This is the fixed foot of an upright robot arm. Take the stand's surface as z = 0 and the arm's vertical axis as centre.

- **Stand:** six M10 screws with Ø20 washers on Ø215, the first at 0°; two 8 mm dowels on Ø226, midway between screws and opposite each other. The plate is 300 mm square.
- **Top, z = 100:** the first joint's steel flange, with a spigot Ø130 × 3, 14 M8 threads on Ø150 from 0° and one 8 mm dowel on that circle at 270°. Its screws come from below. A Ø188 housing turns just above.
- **Back, at 90°:** a supply socket with an M25 × 1.5 thread, centred at z = 44. It needs a flat seat for its hexagon, 28 across flats, and room of Ø46 for a socket spanner.
- **Underneath:** a 1.5 mm cover on a gasket, a rounded hexagon 194 across flats, with six M3 screws on Ø184, one at the middle of each flat and the first at 0°. Their heads must clear the stand.
- **Earth, wires and marks:** one M4 earth screw sunk in the foot's rim at 210°, and one under the top on Ø150 at 141.4°. An M6 screw with a 50 mm spacer, which the wires are tied to, under the top on Ø150 at 90°. A free M10 thread in the foot's rim at 225°, and a zero mark on the top edge at 90°.

The joint puts up to 1500 N m into it, tilting or twisting. Halls are dusty and wet. We need 600 a year.

The foot must spread 1500 N m over six screws: 2 × 1500 / (6 × 0.1075) = 4.7 kN each, which M10 takes easily.

I cast it in A356 in a permanent mould, which 600 a year pay for, and machine only the seats. The foot is Ø240 and 24 thick. From it a cone rises to Ø188, flush with the housing above.

Six arched pockets in the cone let a key reach the M10 screws. Their backs lie 96 mm from the axis, which leaves at least 8 mm of wall to the hollow inside. The ribs between the pockets are cored from below, so that they don't become thick lumps. The foot's rim and the neck have 2° of draft.

A 12 mm web at the top takes the M8 screws, and its underside is cut flat for their heads. A boss at the back gives the socket its flat seat. The flat runs on down across the foot, since a round seat would leave a step there with a curved edge. At its sides it meets the foot at more than 150°, which needs no break. The cover's recess is 6.2 deep: 1.2 for the squeezed gasket, 1.5 for the cover and 3.5 for the screw heads. Cut edges that a hand meets are broken 0.4, those of the socket's seat and the washer seats too. A round washer seat of Ø22 would reach 118.5 from the axis and leave a lip only 0.7 thick at the foot's edge. So each is cut Ø44 about a point 118.7 from the axis, and runs out through that edge.

The model, in build123d:

```python
"""Base."""

import math
from dataclasses import dataclass, replace
from build123d import *

LEAD = 0.5  # lead-in chamfer
EDGE = 0.4  # break of a cut edge that a hand meets
BASE_D, BASE_FOOT, BASE_CONE, BASE_H = 240, 24, 87, 100
BASE_ROOM_D, BASE_WEB, RIB_HOLLOW_R = 176, 12, 101
POCKETS, POCKET_R, POCKET_NOSE = 6, 96, 24  # number, distance of the back from the axis, radius of the back
ANCHOR_CIRCLE, STAND_DOWEL_CIRCLE = 215, 226  # six M10 on ISO 7089 washers and two 8 mm dowels to the stand
ANCHOR_SEAT_R, ANCHOR_SEAT_D, ANCHOR_SEAT_T = 118.7, 44, 1  # a washer seat: distance of its middle from the axis, diameter, depth
ANCHOR_MOUTH_R, ANCHOR_MOUTH_D = 145.3, 72  # the wider arc that breaks its two corners at the foot's edge
EARTH_ANGLE, RIM_HOLE_ANGLE = 210, 225
SOCKET_Z, SOCKET_Y, SOCKET_BOSS_D = 44, 116, 40  # supply socket at the back
SOCKET_SEAT_D = 110  # passes right across the foot's back, and leaves a socket spanner its room
COVER_FLATS, COVER_CORNER, COVER_CIRCLE = 195, 41, 184  # cover under the base
COVER_Z = 3.5
COVER_T = 1.5
GASKET_T = 1.5
COVER_RECESS = COVER_Z + COVER_T + 0.8 * GASKET_T
DRAFT = 2
LINK_WEB = 12  # web that the screws into an output flange pass
PILOT_L = 3
TUBE_Z = 2
TUBE_END = 10.3
NOSE_L = 16
NOSE_OUT = 6
FRONT_BEARING = (40, 52, 7)
GAP_SEAL_T = 2
SPIGOT_L = 2.5
REGISTER_L = 3
BEARING_LIP, WINDING_GAP = 2, 1
ENCODER_POST = 5
BOARD_T = 1.6
BRIDGE_LIFT = 0.5
TERMINAL_PIN = 1.13
PITCH = {2.5: 0.45, 3: 0.5, 4: 0.7, 5: 0.8, 6: 1, 8: 1.25, 10: 1.5, 12: 1, 17: 0.5, 22: 0.75, 25: 1.5}
CLEARANCE = {2.5: 2.9, 3: 3.4, 4: 4.5, 5: 5.5, 6: 6.6, 8: 9, 10: 11}
CAP_HEAD = {3: (5.5, 2.5), 4: (7, 3), 5: (8.5, 4), 6: (10, 5), 8: (13, 6), 10: (16, 8)}  # ISO 4762: head, key


@dataclass(frozen=True)
class Socket:
    """A latched, right-angled socket on a board"""
    nets: str  # by pin
    notch_w: float  # room for its plug
    pegs: tuple  # diameter, distance behind the mouth, then across

    pins = property(lambda k: k.nets.split())


ARM_MOTOR = Socket("U U V V W W U U V V W W", 40, (3, 8.6, -14.25, 14.25))


@dataclass(frozen=True)
class Terminals:
    """The two screw terminals of the motors' rail on a board. Their threads differ, so the lugs can't be swapped"""
    name: str
    threads: tuple  # plus, minus
    side: float
    height: float
    amps: int
    apart: float
    rows: int  # of its pins
    lug: float  # mm2 that its lugs take: JST 8-5NS and 8-4NS

    pins = property(lambda t: GridLocations(*[(t.side - TERMINAL_PIN) / (t.rows - 1)] * 2, t.rows, t.rows))


ARM_TERMINALS = Terminals("Arm", (5, 4), 10, 6.5, 85, 30, 3, 10.5)


@dataclass(frozen=True)
class Electrics:
    """The drive board of one power class"""
    name: str
    post_circle: float
    board_d: float
    rise: float  # over the brake
    motor_socket: tuple  # middle of its mouth
    side_socket: float  # radius of the mouth that faces the branch
    centre_socket: float  # radius of the mouth that faces the axis
    motor: Socket
    terminals: Terminals
    shelf: float = 0  # how far from the axis its heat sink reaches

    terminal_x = property(lambda p: p.side_socket - p.terminals.side / 2 - 2)


ARM_POWER = Electrics("Arm", 122, 140, 18, (-32, 38), 47, 32, ARM_MOTOR, ARM_TERMINALS, 65)


@dataclass(frozen=True)
class Size:
    """One size of joint. Its z runs along the axis from the output seam to the cap; its branch points to +x."""
    name: str
    d: float
    seam: float  # from the output seam to the branch's axis
    cap: float  # from there to the cap's face
    crotch: float  # the blend between barrel and branch: its radius in the crotch,
    crown: float  # and its reach on the flank
    lid: float  # thickness of the cap ring
    window: float  # bore of the cap ring
    cap_circle: float
    cap_m: float
    cap_wall: float
    cord: float
    wall: float
    mouth: float
    rim: float
    ledge_t: float
    flange_t: float
    recess_d: float  # the reducer's output ring lies in the flange
    recess: float
    pilot: float
    m: float  # thread of the link, mount and reducer screws
    circle: float  # of the link and mount screws
    dowel: float
    gear_d: float
    gear_l: float
    gear_circle: float
    pitch_d: float
    cup_l: float  # of the flexspline
    spline_w: float
    race_d: float  # the crossed rollers run round the flexspline
    race_w: float
    out_m: float
    out_circle: float
    out_count: int
    mount_d: float
    mount_t: float
    sleeve_d: float
    nest: float  # how far the front bearing's boss reaches into the wave generator
    stator_d: float
    stator_bore: float
    stator_l: float
    winding: float
    rotor_bore: float
    brake_d: float
    brake_l: float
    power: Electrics

    top = property(lambda s: s.seam + s.cap - s.lid)
    sleeve_z = property(lambda s: s.flange_t + s.gear_l)
    ledge_z = property(lambda s: s.sleeve_z + s.mount_t)
    sleeve_l = property(lambda s: s.stator_z + s.stator_l + WINDING_GAP + SPIGOT_L)
    plate_z = property(lambda s: s.sleeve_z + s.sleeve_l)
    plate_t = property(lambda s: min(s.m, 6))
    brake_z = property(lambda s: s.plate_z + s.plate_t)
    brake_end = property(lambda s: s.brake_z + s.brake_l)
    bridge_z = property(lambda s: s.brake_end + ENCODER_POST + BOARD_T + BRIDGE_LIFT)
    board_z = property(lambda s: s.brake_end + s.power.rise)
    post_l = property(lambda s: s.board_z - s.brake_z)
    tube_l = property(lambda s: s.brake_end + TUBE_END - TUBE_Z)
    flange_d = property(lambda s: s.mouth - 2 * GAP_SEAL_T)
    drive_room = property(lambda s: s.mouth - 2)  # machined bore behind the gap seal
    # In the reducer, from the flange's back face:
    cup_end = property(lambda s: s.gear_l - REGISTER_L)
    cup_z = property(lambda s: s.cup_end - s.cup_l)
    diaphragm_z = property(lambda s: s.cup_z + round(s.pitch_d / 32))
    spline_z = property(lambda s: s.cup_end - s.spline_w)
    cup_room = property(lambda s: round(1.045 * s.pitch_d))
    # In the motor sleeve, from the reducer's back face:
    nose_z = property(lambda s: -NOSE_OUT - s.nest)
    bearing_z = property(lambda s: s.nose_z + NOSE_L - FRONT_BEARING[2])
    stator_z = property(lambda s: s.nose_z + NOSE_L + BEARING_LIP + WINDING_GAP)
    # True where the link screws stand outside the reducer; in this joint they don't.
    turned_round = property(lambda s: s.circle > s.gear_d)


LARGE = Size("Shoulder", d=188, seam=115, cap=105, crotch=8, crown=30, lid=5, window=153, cap_circle=177, cap_m=3,
             cap_wall=2.5, cord=2, wall=8, mouth=176, rim=166, ledge_t=11, pilot=130, m=8, circle=150, dowel=8,
             flange_t=14, recess_d=138, recess=6, out_m=8, out_circle=110, out_count=16,
             gear_d=170, gear_l=68, gear_circle=150, pitch_d=127, cup_l=63, spline_w=22, race_d=152, race_w=21,
             mount_d=166, mount_t=15, sleeve_d=130, nest=9, stator_d=115, stator_bore=72, stator_l=55, winding=8, rotor_bore=40,
             brake_d=86, brake_l=25, power=ARM_POWER)


def up(z):
    return Plane.XY.offset(z)


def down(z):
    return Plane((0, 0, z), (1, 0, 0), (0, 0, -1))


def polar(r, angle, z=0):
    return Vector(r * math.cos(math.radians(angle)), r * math.sin(math.radians(angle)), z)


def outward(r, angle, z):
    return Plane(polar(r, angle, z), polar(1, angle + 90), polar(1, angle))


@dataclass(frozen=True)
class Holes:
    """Evenly spaced holes that go into a face. kind: drill, tap (d is the thread), ream or mill."""
    face: Plane
    kind: str
    d: float
    depth: float
    circle: float = 0
    count: int = 1
    start: float = 0
    blind: bool = False
    seat: tuple = ()  # counterbore: diameter, depth

    @property
    def spots(self):
        return [self.face.location * Pos(polar(self.circle / 2, self.start + 360 * k / self.count)) for k in range(self.count)]

    @property
    def drilled(self):
        """Diameter and depth of the drill that goes before a tap or reamer."""
        if self.kind == "tap":
            return self.d - PITCH[self.d], self.depth + 2.5 * PITCH[self.d]
        return self.d - 0.2, self.depth + 1


def link_ring(s):
    return (s.circle, 12, 15) if s.turned_round else (s.circle, 14, 0)


def link_dowel(s, face, mirrored=False):
    angle = 0 if s.turned_round else 270
    return Holes(face, "ream", s.dowel, s.dowel + LEAD, s.circle, 1, -angle if mirrored else angle, blind=True)


def zero_mark(face, d, angle):
    return Holes(face, "mill", 2, 3, d, 1, angle, blind=True)


def link_holes(s, face):
    """In the link that an output flange of size s is bolted to"""
    screws = Holes(face, "tap", s.m, 9.2, *link_ring(s), blind=True) if s.turned_round else Holes(face, "drill", CLEARANCE[s.m], LINK_WEB, *link_ring(s))
    return {"link": screws, "dowel": link_dowel(s, face)}


def base_holes():
    rim = lambda angle: outward(BASE_D / 2, angle, BASE_FOOT / 2)
    return {**link_holes(LARGE, up(BASE_H)),
            "mark": zero_mark(up(BASE_H), LARGE.d, 90),
            "anchor": Holes(down(0), "drill", CLEARANCE[10], BASE_FOOT, ANCHOR_CIRCLE, POCKETS),
            "stand dowel": Holes(down(0), "ream", 8, 10, STAND_DOWEL_CIRCLE, 2, 30, blind=True),
            "socket": Holes(outward(BASE_D / 2, 90, SOCKET_Z), "tap", 25, 36, seat=(SOCKET_SEAT_D, BASE_D / 2 - SOCKET_Y)),
            "inner earth": Holes(down(BASE_H - BASE_WEB), "tap", 4, BASE_WEB, LARGE.circle, 1, -90 - 360 / 7),
            "tie post": Holes(down(BASE_H - BASE_WEB), "tap", 6, BASE_WEB, LARGE.circle, 1, -90),
            "cover": Holes(down(COVER_RECESS), "tap", 3, 6, COVER_CIRCLE, POCKETS, blind=True),
            "earth": Holes(rim(EARTH_ANGLE), "tap", 4, 14, blind=True, seat=(10, 4.5)),
            "rim": Holes(rim(RIM_HOLE_ANGLE), "tap", 10, 14, blind=True)}


def base_mouths():
    """The mouths of the base's holes that lie open, and how deep each is countersunk: deeper in the foot's rim, which has draft."""
    holes = base_holes()
    floor = lambda name, depth: replace(holes[name], face=holes[name].face.offset(-depth))
    return {"anchor": (holes["anchor"], EDGE), "stand dowel": (holes["stand dowel"], EDGE),
            "anchor seat": (replace(holes["anchor"], face=up(BASE_FOOT - ANCHOR_SEAT_T)), EDGE),
            "socket": (floor("socket", holes["socket"].seat[1]), EDGE),
            "earth": (replace(holes["earth"], d=holes["earth"].seat[0]), EDGE + LEAD), "rim": (holes["rim"], EDGE + LEAD)}


def section(*corners):
    """A half section through corners (diameter, z). A third number chamfers that corner; a negative one rounds it."""
    with BuildSketch() as sketch:
        Polygon(*[(c[0] / 2, c[1]) for c in corners], align=None)
        for d, z, size in (c for c in corners if len(c) == 3):
            corner = sketch.vertices().sort_by_distance((d / 2, z, 0))[0]
            chamfer(corner, size) if size > 0 else fillet(corner, -size)
    return Plane.XZ * sketch.sketch


def spin(*corners, on=Plane.XY, mode=Mode.ADD):
    """Revolves a half section about the z axis of a plane."""
    revolve(on.location * section(*corners), Axis(on.origin, on.z_dir), mode=mode)


def drill(*patterns):
    for h in patterns:
        steps = [(h.d, h.depth), *([h.seat] if h.seat else []), *([h.drilled] if h.blind and h.kind in ("tap", "ream") else [])]
        with Locations(*h.spots):
            for d, depth in steps:
                Cylinder(d / 2, depth, align=(Align.CENTER, Align.CENTER, Align.MAX), mode=Mode.SUBTRACT)


def pilot_seat(face, d):
    spin((0, 0), (d + 2 * LEAD, 0), (d, -LEAD), (d, -PILOT_L - 1), (0, -PILOT_L - 1), on=face, mode=Mode.SUBTRACT)


def lead_in(face, d, size=LEAD):
    spin((0, 0), (d + 2 * size, 0), (d - 2 * size, -2 * size), (0, -2 * size), on=face, mode=Mode.SUBTRACT)


def break_rim(face, d):
    spin((d - 2 * EDGE, 0), (d + 2 * EDGE, 0), (d + 2 * EDGE, -2 * EDGE), on=face, mode=Mode.SUBTRACT)


def cover_outline(inset=0):
    """The base cover's recess: a rounded hexagon that passes inside the anchor bolts"""
    with BuildSketch() as outline:
        RegularPolygon(COVER_FLATS / 2 - inset, POCKETS, major_radius=False, rotation=30)
        fillet(outline.vertices(), COVER_CORNER - inset)
    return outline.sketch


def web_bore(pilot):
    return pilot - 4


def head_land(s):
    """Outside diameter of the machined land under a ring of screw heads."""
    return s.circle + CAP_HEAD[s.m][0] + 0.6


def steps(*corners):
    """Corners without those that fall together where there is no machining stock."""
    return [c for c, before in zip(corners, (None, *corners)) if c != before]


def base_skin(stock=0):
    lean = math.tan(math.radians(DRAFT))
    with BuildPart() as skin:
        spin((0, -stock), (BASE_D + 2 * lean * stock, -stock), (BASE_D - 2 * lean * BASE_FOOT, BASE_FOOT),
             (LARGE.d + 2 * lean * (BASE_H - BASE_CONE), BASE_CONE), (LARGE.d - 2 * lean * stock, BASE_H + stock), (0, BASE_H + stock))
        with BuildSketch(up(BASE_FOOT)) as pocket:
            with Locations((POCKET_R - POCKET_NOSE + BASE_D / 2, 0)):
                RegularPolygon(BASE_D / 2, 3, rotation=180)
            fillet(pocket.vertices().sort_by(Axis.X)[0], POCKET_NOSE)
        cutter = extrude(amount=BASE_H, dir=(-lean / 2, 0, 1), mode=Mode.PRIVATE)
        with PolarLocations(0, POCKETS):
            add(cutter, mode=Mode.SUBTRACT)
        for y, grow in ((BASE_ROOM_D / 2, 2), (SOCKET_Y - EDGE, 0), (SOCKET_Y + 1, -EDGE - 1)):  # socket boss, bevelled so that its seat's edge is broken
            with BuildSketch(outward(y, 90, SOCKET_Z)):
                r = SOCKET_BOSS_D / 2 + grow
                with BuildLine():
                    ThreePointArc((r, 0), (0, r), (-r, 0))
                    Polyline((-r, 0), (-r - 2, BASE_FOOT / 2 - SOCKET_Z), (r + 2, BASE_FOOT / 2 - SOCKET_Z), (r, 0))
                make_face()
        loft(ruled=True)
        spin((0, -stock), (BASE_D + 2 * lean * stock, -stock), (BASE_D - 4 * lean * BASE_H, 2 * BASE_H), (0, 2 * BASE_H), mode=Mode.INTERSECT)
    return skin.part


def base_room(stock=0):
    under, bore = BASE_H - BASE_WEB, web_bore(LARGE.pilot)
    with BuildPart() as room:
        spin(*steps((0, -stock), (BASE_ROOM_D, -stock), (BASE_ROOM_D, 0), (BASE_ROOM_D - 5, under, -3), (head_land(LARGE), under),
                    (head_land(LARGE) - stock, under - stock), (bore + stock / 6, under - stock), (bore - 2 - stock / 6, BASE_H + stock), (0, BASE_H + stock)))
        with Locations((0, 0, -stock)), PolarLocations(RIB_HOLLOW_R - 36, POCKETS, 30):  # the ribs are cored from below
            Cone(36 + stock / 5, 20, 80 + stock, align=(Align.CENTER, Align.CENTER, Align.MIN))
    return room.part


def anchor_seat():
    """What is cut away for the washer seat at 0 degrees. It runs out through the foot's edge, and all its edges are broken"""
    floor, face = BASE_FOOT - ANCHOR_SEAT_T, BASE_FOOT
    rim, deep = BASE_D - 2 * math.tan(math.radians(DRAFT)) * floor, -2 * ANCHOR_SEAT_T
    with BuildPart() as seat:
        spin((0, deep), (ANCHOR_SEAT_D, deep), (ANCHOR_SEAT_D, -EDGE), (ANCHOR_SEAT_D + 2 * EDGE, 0), (0, 0), on=Plane((ANCHOR_SEAT_R, 0, face)))
        spin((0, deep), (ANCHOR_MOUTH_D, deep), (ANCHOR_MOUTH_D, 0), (0, 0), on=Plane((ANCHOR_MOUTH_R, 0, face)))
        spin((0, floor), (rim - 2 * EDGE, floor), (rim + 2 * EDGE, floor - 2 * EDGE), (rim + 2 * EDGE, face + 1), (0, face + 1), mode=Mode.INTERSECT)
    return seat.part


with BuildPart() as base:
    add(base_skin())
    add(base_room(), mode=Mode.SUBTRACT)
    pilot_seat(up(BASE_H), LARGE.pilot)
    extrude(cover_outline(), COVER_RECESS, mode=Mode.SUBTRACT)
    break_rim(down(0), BASE_D)
    break_rim(up(BASE_H), LARGE.d)
    drill(*base_holes().values())
    washer_seat = anchor_seat()
    with PolarLocations(0, POCKETS):
        add(washer_seat, mode=Mode.SUBTRACT)
    with BuildSketch(Plane.YZ):  # breaks the lower edge of the socket's seat
        Polygon((SOCKET_Y - 2 * EDGE, -EDGE), (SOCKET_Y + EDGE, -EDGE), (SOCKET_Y + EDGE, 2 * EDGE), align=None)
    extrude(amount=BASE_D / 2, both=True, mode=Mode.SUBTRACT)
    for mouths, size in base_mouths().values():
        for mouth in mouths.spots:
            lead_in(Plane(mouth), mouths.d, size)

result = base.part
```
